Four seats on a welded pedestal carry a heavy robot's feet. This is the seat for two diagonally opposite corners. Its origin is its own middle, with x and y along the pedestal's sides.

- It stands on a 20 mm mild steel plate whose edges lie 175 away in x and 110 in y.
- The robot's foot covers x −127 to +110 and y ±110, but its corner toward the pedestal's middle is cut off from (−127, 50) to (33, −110).
- Two M24 screws come down through the foot at (49.8, −6.5) and (−24, 67.3) and must find their thread here.
- A 16 mm locating pin sits 20 deep at (22.5, 40).
- The screws reach 59 below the foot, so the plate has a 28 mm hole under each. Under the pin it is solid.
- The plate's round window, 440 across with its middle at (−267.5, −250), runs under the seat's inner corner.
- The four seats together must be flat within 0.1 mm once the pedestal is finished.
- Worst screw load: about 23 kN, estimated.
- 3,000 a year.

Flatness decides the process. Welding pulls the plate under the seats out of true, so each pad is flame-cut from S235 with 3 mm to spare, welded on, and only then faced, all four in one set-up. Drilling, tapping and reaming come after that in one jig, so the hole pattern owes nothing to the welds either.

S235 welds to the plate without preheating trouble. Its threads are soft, so they need length: the finished pad is 27 mm thick and tapped right through, 1.1 times the screw's diameter. The pin's hole is reamed through as well; the plate is solid there, so the drill runs about 8 mm on into it, 5 for its own point and 3 for the reamer's lead.

The pad measures 265 × 210, which supports nearly the whole foot and leaves 5 mm to the plate's edge in y for the weld. Its inner corner overhangs the plate's window by 19 mm. The foot doesn't reach that corner, and the weld stops at the window's edge on either side.

CAD program (CadQuery, mm):

```python
"""Seat pad. The origin is the middle of its underside, with z up; PAD_AT and the foot's holes are measured from the pedestal's middle."""

import cadquery as cq

PAD, PAD_AT = (265, 210, 27), (267.5, 250)  # the four pads are faced after welding, flat within 0.1
FOOT_BOLTS = [(317.3, 243.5), (243.5, 317.3)]
FOOT_PIN = (290, 290)
GUIDE_PIN = (16, 40)

screws, pin = ([(x - PAD_AT[0], y - PAD_AT[1]) for x, y in points] for points in (FOOT_BOLTS, [FOOT_PIN]))

result = (
    cq.Workplane("XY")
    .box(*PAD, centered=(True, True, False))
    .edges("|Z")
    .fillet(6)
    # robot screws
    .faces(">Z")
    .workplane(origin=(0, 0, 0))
    .pushPoints(screws)
    .hole(24)
    # guide pin
    .faces(">Z")
    .workplane(origin=(0, 0, 0))
    .pushPoints(pin)
    .hole(GUIDE_PIN[0])
)
```
